Design the shaft for a push mower's cutting reel. All positions are from its middle, and both ends are alike.

Five 3 mm steel spiders, 106 mm apart, carry the blades; their bores will follow your diameter. They are welded on, and the reel is then hardened and straightened. Bearings with 15 mm bores, 9 mm wide, have their inner faces at 245.8 mm. Outside each, a pinion with a 15 mm bore runs free from 275.5 to 291.5 mm, and a standard E-clip for a 12 mm groove keeps it on. A flat pawl, 19 × 8 × 4 mm, must slide right across the shaft, centred at 271 mm.

Each pinion can load the shaft with 290 N at 283.5 mm and drive it with 5 N·m. Blades and bearings must run true to each other within hundredths. Quantity: 30,000 a year.

Everything slides on from the ends, so the diameters step down outward: 18 mm between the bearings, 15.01 mm at their seats, and 14.9 mm under the pinions. Each bearing passes freely over the pinion's journal, then presses onto its seat against the 18 mm shoulder.

I turn it from S355 bar, which welds well. The journals keep grinding stock until the reel has been welded, hardened and straightened. Centre holes in both ends let journals and blades be ground on one axis.

The pawl slots are milled 4.2 mm wide and 12.4 mm long. Their round ends leave 8.2 mm of straight side for the 8 mm pawl. The slot is a weak section: 290 N × 18.7 mm over about 183 mm³ gives 30 MPa, far below yield. The clip groove lies outside the pinion, 0.3 mm clear of it. The shaft ends at 296 mm.

The model, in FreeCAD:

```python
"""Reel shaft."""

from math import radians, tan

import FreeCAD as App
import Part
from FreeCAD import Vector

PINION_X = 266.5
PINION_W = 16
PINION_BORE = 15
RATCHET_W = 9
CLIP_D = 12
CLIP_GROOVE = 1.35
SHAFT_D = 18
JOURNAL_D = 15
BEARING_W = 9
SHAFT_X = 296
CENTRE_D = 4
JOURNAL_FIT = JOURNAL_D + 0.01
PINION_JOURNAL = PINION_BORE - 0.1
WAVE_H = 1.2  # a wave spring behind each outer ring takes up the error in the frame's width
SHAFT_CLIP_X, SLOT_X, SLOT_L, SLOT_W = PINION_X + RATCHET_W + PINION_W + 0.3, PINION_X + RATCHET_W / 2, 12.4, 4.2
PLATE_X = 256
BEARING_X = PLATE_X - WAVE_H - BEARING_W

r, seat = PINION_JOURNAL / 2, JOURNAL_FIT / 2
half = [(SHAFT_D / 2, BEARING_X), (seat, BEARING_X), (seat, PLATE_X), (r, PLATE_X), (r, SHAFT_CLIP_X), (CLIP_D / 2, SHAFT_CLIP_X), (CLIP_D / 2, SHAFT_CLIP_X + CLIP_GROOVE),
        (r, SHAFT_CLIP_X + CLIP_GROOVE), (r, SHAFT_X - 1), (r - 1, SHAFT_X), (CENTRE_D / 2, SHAFT_X), (0, SHAFT_X - CENTRE_D / 2 / tan(radians(30)))]
profile = half + [(x, -z) for x, z in reversed(half)]
points = [Vector(x, 0, z) for x, z in profile]
shaft = Part.Face(Part.makePolygon(points + points[:1])).revolve(Vector(0, 0, 0), Vector(0, 0, 1), 360)

# pawl slots
slots = []
for z in (SLOT_X, -SLOT_X):
    w, h = SLOT_W / 2, (SLOT_L - SLOT_W) / 2
    a, b = Vector(-SHAFT_D, -w, z - h), Vector(-SHAFT_D, w, z - h)
    c, d = Vector(-SHAFT_D, w, z + h), Vector(-SHAFT_D, -w, z + h)
    outline = Part.Wire([
        Part.Arc(a, Vector(-SHAFT_D, 0, z - SLOT_L / 2), b).toShape(),
        Part.LineSegment(b, c).toShape(),
        Part.Arc(c, Vector(-SHAFT_D, 0, z + SLOT_L / 2), d).toShape(),
        Part.LineSegment(d, a).toShape(),
    ])
    slots.append(Part.Face(outline).extrude(Vector(2 * SHAFT_D, 0, 0)))

result = shaft.cut(slots)
Part.show(result)
```
